- Spreads the pressure of four screw heads on the hub of a carbon propeller.
- Hub: 36 mm across and flat on top. That face is the datum.
- Screws: four M3 on a 23 mm circle, with heads 5.5 mm across. They pass through this part and the hub into the motor.
- A centring pilot, 9.95 mm across, stands 1 mm above the hub's face in the middle.
- The joint passes 3.8 N m by friction. Each screw is tightened to about 1.5 kN.
- It turns at up to 3,100 rpm, so it must sit central; outdoors to -50 °C.
- 600 a year.

Screw heads alone would press hard on small spots of laminate, so a metal disc goes between. It is flat with round holes only: laser cut from 2 mm 6061, tumbled to take off the sharp edges, and anodised.

The disc is 32 mm across. It stays inside the 36 mm hub and leaves 1.75 mm of metal outside each screw head. The middle hole is 10.4 mm, so the pilot enters it without touching, and the 3.4 mm screw holes place the disc.

With 1.5 kN per screw, friction of 0.15 and a radius of 11.5 mm, the clamped joint holds 10.4 N m, 2.7 times the 3.8 N m it needs. Clamping is therefore enough, and the disc needs no teeth or pins.

CAD program (build123d, mm):

```python
"""Propeller plate."""

import math
from build123d import *

CLEAR = {3: 3.4, 4: 4.5}
PROP_CIRCLE = 23
PROP_PILOT = 10
PROP_PLATE = (32, 2)


def polar(r, angle):
    return r * math.cos(math.radians(angle)), r * math.sin(math.radians(angle))


def bolt_circle(d):
    return [polar(d / 2, 45 + 90 * k) for k in range(4)]


with BuildPart() as plate:
    with BuildSketch():
        Circle(PROP_PLATE[0] / 2)
        Circle(PROP_PILOT / 2 + 0.2, mode=Mode.SUBTRACT)
        with Locations(bolt_circle(PROP_CIRCLE)):
            Circle(CLEAR[3] / 2, mode=Mode.SUBTRACT)
    extrude(amount=PROP_PLATE[1])

result = plate.part
```
